- Carries the rotor and propeller of a drone's outrunner motor. Heights are from the motor's mounting face, outward.
- Two ball bearings, 5 mm bore, at 2 to 7 and 14.5 to 19.5 mm. Their inner rings are 6.9 mm outside, and the shaft must slide through them.
- Rotor bell: 5 mm H6 bore from 22.3 to 27.5 mm, with a 0.3 mm chamfer at its inner end, to be fixed for good.
- Propeller hub: 5.06 mm bore, from 27.5 to 34.5 mm, clamped against the bell by an M5 nut 5.5 mm high.
- At the inner end, an M3 x 6 screw and a 0.5 mm washer keep the rotor in. An O-ring of 1 mm cord between washer and bearing needs 0.8 mm of room.
- 20,000 rpm, 0.42 N·m at peak, 30 N of thrust in either direction.
- Outdoor air; 2,400 a year.

The journal and the bell seat are close fits, so I turn the shaft from both ends, harden it to 48 HRC, and grind those two. 420 stainless hardens in air and resists damp.

The journal is 4.988 mm and slides through both bearings. A 6.6 mm collar fills the space from 19.5 to 22.3 mm: it takes inward thrust on the bearing's inner ring alone and seats the bell. The bell seat is 5.03 mm, a press fit. A grinding wheel can't reach into a sharp corner: it leaves a radius of about 0.2 mm, and the bearing's corner may clear only 0.15 mm, so against a plain corner the ring might not sit flat on the collar. The journal therefore has a relief groove right beside the collar, 0.5 mm wide and 0.1 mm deeper than the ground surface. It is turned before hardening, with a tool of 0.1 mm nose radius, as a sharp corner could crack in the quench. The bell seat needs none, as the bell's 0.3 mm chamfer clears the radius.

The foot ends at 1.2 mm, which leaves the O-ring its 0.8 mm under the washer. It is tapped M3, 7 mm deep, for the 5.5 mm of screw that reaches in.

The M5 thread starts at 32 mm, inside the hub, so the nut clamps before it runs out of thread. The end at 40.5 mm stands 0.5 mm past the nut and has a 2 mm bore, 8 mm deep. If the hub passed the whole 0.42 N·m through that section, the shear would be about 35 MPa.

The part in CadQuery (millimetres):

```python
"""Motor shaft."""

import cadquery as cq

STATOR_H = 12
STATOR_Z = 7.5
STATOR_TOP = STATOR_Z + STATOR_H
BEARING_BORE = 5
BEARING_Z = 2
BELL_TOP = 27.5
BELL_UNDER = 22.3
SHAFT_TOP, SHAFT_BORE = 40.5, 2
COLLAR_D = 6.6
SHAFT_TAP_DEPTH = 7
SHAFT_BORE_DEPTH = 8
PRESS = 0.03
JOURNAL_D = BEARING_BORE - 0.012
ORING_ROOM = 0.8
SHAFT_FOOT = BEARING_Z - ORING_ROOM
LEAD_IN = 0.3
RELIEF_W, RELIEF_DEPTH = 0.5, 0.1  # groove where the grinding wheel runs out beside the collar


def turned_part(profile):
    """A solid of revolution about Z, from (radius, height)."""
    return cq.Workplane("XZ").polyline(profile).close().revolve(360, (0, 0, 0), (0, 1, 0))


journal, seat, thread, foot = JOURNAL_D / 2, (BEARING_BORE + PRESS) / 2, BEARING_BORE / 2, SHAFT_FOOT

result = turned_part([
    (1.5, foot),
    (journal - LEAD_IN, foot),
    (journal, foot + LEAD_IN),
    (journal, STATOR_TOP - RELIEF_W),
    (journal - RELIEF_DEPTH, STATOR_TOP - RELIEF_W),
    (journal - RELIEF_DEPTH, STATOR_TOP),
    (COLLAR_D / 2, STATOR_TOP),
    (COLLAR_D / 2, BELL_UNDER),
    (seat, BELL_UNDER),
    (seat, BELL_TOP - 0.5),
    (thread, BELL_TOP),
    (thread, SHAFT_TOP - 0.5),
    (thread - 0.5, SHAFT_TOP),
    (SHAFT_BORE / 2, SHAFT_TOP),
    (SHAFT_BORE / 2, SHAFT_TOP - SHAFT_BORE_DEPTH),
    (0, SHAFT_TOP - SHAFT_BORE_DEPTH - 0.6),
    (0, foot + SHAFT_TAP_DEPTH + 2.75),
    (1.25, foot + SHAFT_TAP_DEPTH + 2),
    (1.25, foot + SHAFT_TAP_DEPTH),
    (1.5, foot + SHAFT_TAP_DEPTH),
])
```
